At each end of a busbar length, every phase and neutral bar needs a plug-in tip that carries 630 A, and 32 kA for 1 s, into a joint's sprung contacts. Measured from the joint centre, the tip starts at 24 mm, the contacts press on both its broad faces at 40 mm with 280 N each, and the aluminium bar, 75 x 6 mm, begins at 66 mm. The tip enters an opening 76 x 7 mm with the contacts held open, then slides about 1 mm under them as the bars warm and cool for years indoors without service; 160,000 a year are required.

Aluminium grows a hard oxide and makes a poor sliding contact, so this end of the conductor is copper, silver-plated on its contact faces and passivated against tarnish. It is sawn from strip that already has the bevelled profile, so one cut across the strip makes a blade.

The blade is 75 mm wide and 42 mm long, from the tip at 24 mm to the bar at 66 mm. Its rear face is square and 6 mm thick like the bar, for a butt weld. The full section is 450 mm², or 1.4 A/mm² at 630 A.

Both faces taper over the first 8 mm to a nose 3 mm thick. In a 7 mm opening that allows 2 mm of misalignment up or down, where a square 6 mm end would allow 0.5 mm. The bevel ends at 32 mm, so the contacts stand 8 mm behind it and stay on the flat through the 1 mm of movement.

CAD program (FreeCAD, mm):

```python
"""Blade. x runs from the tip, 24 mm from the joint centre, toward the bar; y is up, through the thickness."""

import FreeCAD as App
import Part
from FreeCAD import Vector

TIP_X = 24
BAR_W = 75
BAR_T = 6
BEVEL, LAND = 8, 1.5
BAR_X = 66  # weld between blade and bar
BLADE_L = BAR_X - TIP_X
BLADE_SECTION = [(0, -LAND), (BEVEL, -BAR_T / 2), (BLADE_L, -BAR_T / 2), (BLADE_L, BAR_T / 2), (BEVEL, BAR_T / 2), (0, LAND)]

points = [Vector(x, y, -BAR_W / 2) for x, y in BLADE_SECTION]
section = Part.Face(Part.makePolygon(points + points[:1]))
tip = section.extrude(Vector(0, 0, BAR_W))

result = tip
Part.show(result)
```
